The harness and the belt of a back-support suit are separate panels. Something light must keep them together along the spine when the suit is put on or hung up, without resisting the wearer.

Measure from the belt's lower edge, upward. The belt's binding there is 7 mm wide. The back panel's lower edge is at 260 mm, with a like binding. Only these two bindings may be stitched. When the wearer bends 80°, the distance between them grows by about 110 mm. A plastic sheet slides over this area 2 mm above the panels' faces, and the bindings stand 0.5 mm proud of those faces. The belt's upper edge, at 208 mm, has such a binding too. The lifting force goes elsewhere, so the load is only the belt's or harness's own weight. It gets sweaty and is washed. Yearly need: 1,000.

The link has to stretch a long way with little force, so it is light elastic webbing, bought on the roll and cut to length.

It is sewn at its ends only. Between the two bindings about 253 mm is free to stretch; 110 mm of growth is 43 %, which the elastic must give without pulling hard. Stitching it to the belt's upper edge instead would leave a much shorter free length and a stiffer link.

The tape is 25 mm wide and 1.5 mm thick. With the 0.5 mm binding under it, that just fills the 2 mm below the sliding sheet. It starts 1 mm above the belt's lower edge and is 287 mm long, so its upper end runs 28 mm past the panel's edge and covers the binding fully.

CAD program (CadQuery, mm):

```python
"""Spine tape. Light elastic, sewn at its ends only: it keeps harness and belt together and lets the back bend.
x runs up the spine from the tape's lower end, 1 mm above the belt's lower edge. In SPINE_TAPE_Z that edge is at 302."""

import cadquery as cq

LOAD_WEB = 1.5
MEDIUM = 25
SPINE_TAPE_Z = (303, 590)

length = SPINE_TAPE_Z[1] - SPINE_TAPE_Z[0]
width = MEDIUM
thick = LOAD_WEB

result = cq.Workplane("XY").box(length, width, thick, centered=(False, True, False))
```
